Design the planet wheel of a 10:1 planetary gearhead for a vehicle's wheel drive. Three of them share the load.

- Meshes with a 12-tooth sun: module 0.5, pressure angle 20°, profile shift +0.4, teeth thinned by 0.014 mm, tip circle 7.4 mm. Centre distance 15 mm.
- Meshes outside with a fixed ring of 108 teeth, tip circle 52.8 mm, root circle 54.85 mm. The ratio needs 48 teeth on the planet.
- Play in each mesh: 0.028 mm at the pitch circle.
- Turns on a drawn-cup needle bearing, 12 mm outside and 10 mm long, pressed in.
- Runs between two thrust washers, 14 mm across and 12.7 mm apart.
- Enters, on its pin, through a 55 mm bore round the sun's axis.
- Peak load on the bearing 533 N, half from each mesh; 675 rpm; greased for life.
- 6,000 a year.

The sun's shift of +0.4 is matched by -0.4 here, so the centre distance stays at 0.5 × (12 + 48)/2 = 15 mm. The tip circle is then 24.6 mm. It reaches 27.3 mm from the sun's axis and passes the 27.5 mm radius of the entry bore. Every tooth is thinned by 0.014 mm, which with the sun's equal share gives the 0.028 mm of play.

The sun loads one flank of each tooth and the ring the other, so the teeth bend both ways. I use 16MnCr5, turned, hobbed and case-hardened for hard flanks over a tough core. The width is 12.5 mm, which leaves 0.2 mm between the washers.

The bore is 11.98 mm, a 0.02 mm press on the needle cup, with 5.2 mm of steel between it and the tooth roots. Bore and faces are ground after hardening with the wheel held on its pitch circle, because runout would use up the small play. Chamfers of 0.2 mm lead the cup in, and 0.3 mm breaks the tooth ends.

CAD program (CadQuery, mm):

```python
"""Planet."""

import math
import cadquery as cq

SNUG = 0.02  # interference of the needle cup in the bore (N6)
EDGE = 0.3  # broken edge
MODULE, PRESSURE_ANGLE = 0.5, 20
PLANET_TEETH = 48
SHIFT = 0.4  # of the sun; the planets and the ring have the opposite
THINNING = 0.014  # of every tooth: with the needles' play, 9 arcmin of backlash at the output
ROOT_ROUND = 0.12  # the height of the rounded bottom of a gap
PLANET_W = 12.5
PLANET_TIP = MODULE * (PLANET_TEETH + 2 - 2 * SHIFT)
NEEDLE_BEARING = (8, 12, 10, 1.5, 15)  # HK0810: bore, outside, width, needle, needles


def polar(radius, angle):
    return radius * math.cos(math.radians(angle)), radius * math.sin(math.radians(angle))


def tooth_flank(teeth, shift, thinning, root_d, tip_d, steps=4):
    """One involute flank from root to tip, as (radius, angle from the tooth's middle)."""
    angle = math.radians(PRESSURE_ANGLE)
    base = MODULE * teeth / 2 * math.cos(angle)
    half = (math.pi / 2 + 2 * shift * math.tan(angle) - thinning / MODULE) / teeth + math.tan(angle) - angle
    first, last = (math.sqrt(max((d / 2 / base) ** 2 - 1, 0)) for d in (root_d, tip_d))
    rolls = [first + (last - first) * math.sqrt(k / steps) for k in range(steps + 1)]
    return [(base * math.hypot(1, roll), math.degrees(half - roll + math.atan(roll))) for roll in rolls]


def gear_outline(teeth, shift, thinning, root_d, tip_d):
    flank, step = tooth_flank(teeth, shift, thinning, root_d + 2 * ROOT_ROUND, tip_d), 360 / teeth
    low, tip, foot = root_d / 2 + ROOT_ROUND, tip_d / 2, flank[0][1]
    outline = cq.Workplane("XY").moveTo(*polar(low, -foot))
    for middle in (k * step for k in range(teeth)):
        rising = [polar(r, middle - a) for r, a in flank]
        falling = [polar(r, middle + a) for r, a in reversed(flank)]
        outline = (
            outline.spline(rising[1:], includeCurrent=True)
            .threePointArc(polar(tip, middle), falling[0])
            .spline(falling[1:], includeCurrent=True)
            .threePointArc(polar(root_d / 2, middle + step / 2), polar(low, middle + step - foot))
        )
    return outline.close()


PLANET_BORE = NEEDLE_BEARING[1] - SNUG

blank = (
    cq.Workplane("XY")
    .circle(PLANET_TIP / 2)
    .circle(PLANET_BORE / 2)
    .extrude(PLANET_W)
    .edges("%CIRCLE")
    .edges(cq.selectors.RadiusNthSelector(0))
    .chamfer(0.2)
    .edges("%CIRCLE")
    .edges(cq.selectors.RadiusNthSelector(-1))
    .chamfer(EDGE)
)
teeth = gear_outline(PLANET_TEETH, -SHIFT, THINNING, PLANET_TIP - 4.5 * MODULE, PLANET_TIP + 0.1).extrude(PLANET_W)

result = blank.intersect(teeth, clean=True)
```
